In a contactor's 10 A signalling pole, a moving bridge joins two fixed contacts. This is the fixed contact, from wire clamp to contact tip; we need 1,000,000 a year.

Put the origin on the screw's axis at the front face, y toward the wire, z forward. An M3.5 screw at 0.8 Nm pulls an 8.4 x 7 mm clamp onto that face. A silver tip 4 mm across is brazed on at y = -12 and takes 0.7 N from the bridge.

The part is pushed in from the wire side, into a plastic slot from z = -1.2 to 0.1. The slot is 9.7 mm wide as far as y = -3.5, then 6.1 mm through a wall that ends at y = -5.75. Behind it runs a channel 5.1 mm wide, down to z = -2.6 and ending at y = -2.55. In front of the slot a way 4.4 mm wide, up to z = 1.6, lets the tip, which is 1.2 mm high, through the wall. The screw's end stands in a blind 3.9 mm bore.

The slot allows one flat strip, put in from its end, so everything is made from 1.2 mm sheet in a progressive die. Brass takes a tapped thread and stiff barbs, and it conducts well enough: the 6 mm neck carries 10 / (6 x 1.2) = 1.4 A/mm². The finished strip is silver plated.

Two barbs make the neck 6.5 mm wide where it sits in the 6.1 mm slot. They hold the strip until the screw is in. After that the screw's end, standing in its blind bore, takes any pull on the wire.

The thread runs through a drawn collar, 4.7 mm outside so that it passes the channel, and is 2.4 mm long in all. At 0.8 Nm the screw pulls with about 0.8 / (0.2 x 0.0035) = 1,140 N, or 43 MPa in the thread. The pad is 9.6 mm wide and 7.5 mm long, so it supports the whole clamp.

CAD program (FreeCAD, mm):

```python
"""Auxiliary contact."""

import math
import FreeCAD as App
import Part
from FreeCAD import Vector

EDGE_R = 0.8
BLEND = 0.3
TOOTH = 0.25
TOOTH_L = 1
NOSE_Y = 5.5
TOOTH_Y = 16.3
PAD_Y = 17.5
M35 = dict(d=3.5, clamp=(8.4, 7), collar=1.2)
AUX = dict(screw=M35, screw_y=21, pad=9.6, neck=6, strip_t=1.2)


def tapped_collar(strip, screw, thickness):
    """An extruded, tapped hole at the origin of a strip that lies under z = 0."""
    height = thickness + screw["collar"]
    base = Vector(0, 0, -height)
    collar = Part.makeCylinder((screw["d"] + thickness) / 2, height, base)
    hole = Part.makeCylinder(screw["d"] / 2, height, base)
    return strip.fuse(collar).removeSplitter().cut(hole)


def rounded_outline(corners):
    """A face from corners (x, y, radius)."""
    points = [Vector(x, y, 0) for x, y, _ in corners]
    edges = []
    first = last = None
    for i, (x, y, r) in enumerate(corners):
        point = points[i]
        start = end = point
        if r:
            back = (points[i - 1] - point).normalize()
            ahead = (points[(i + 1) % len(points)] - point).normalize()
            half = back.getAngle(ahead) / 2
            start = point + back * (r / math.tan(half))
            end = point + ahead * (r / math.tan(half))
            middle = point + (back + ahead).normalize() * (r / math.sin(half) - r)
        if last is None:
            first = start
        else:
            edges.append(Part.LineSegment(last, start).toShape())
        if r:
            edges.append(Part.Arc(start, middle, end).toShape())
        last = end
    edges.append(Part.LineSegment(last, first).toShape())
    return Part.Face(Part.Wire(edges))


def both_halves(corners):
    return corners + [(-x, y, r) for x, y, r in reversed(corners)]


def tooth(x, y, height=TOOTH):
    """Corners of a barb on the edge x of a stamping that is pushed in toward -y."""
    return [(x, y - TOOTH_L, 0), (x + height, y, 0), (x, y + height / 2, 0)]


def contact_corners(pole):
    nose, barb, shoulder = (y - pole["screw_y"] for y in (NOSE_Y, TOOTH_Y, PAD_Y))
    neck, pad = pole["neck"], pole["pad"]
    return both_halves([(neck / 2, nose, neck / 3), *tooth(neck / 2, barb), (neck / 2, shoulder, BLEND),
                        (pad / 2, shoulder, EDGE_R), (pad / 2, pole["screw"]["clamp"][1] / 2 + 0.5, EDGE_R)])


pole = AUX

contact = rounded_outline(contact_corners(pole)).extrude(Vector(0, 0, -pole["strip_t"]))
contact = tapped_collar(contact, pole["screw"], pole["strip_t"])

result = contact
Part.show(result)
```
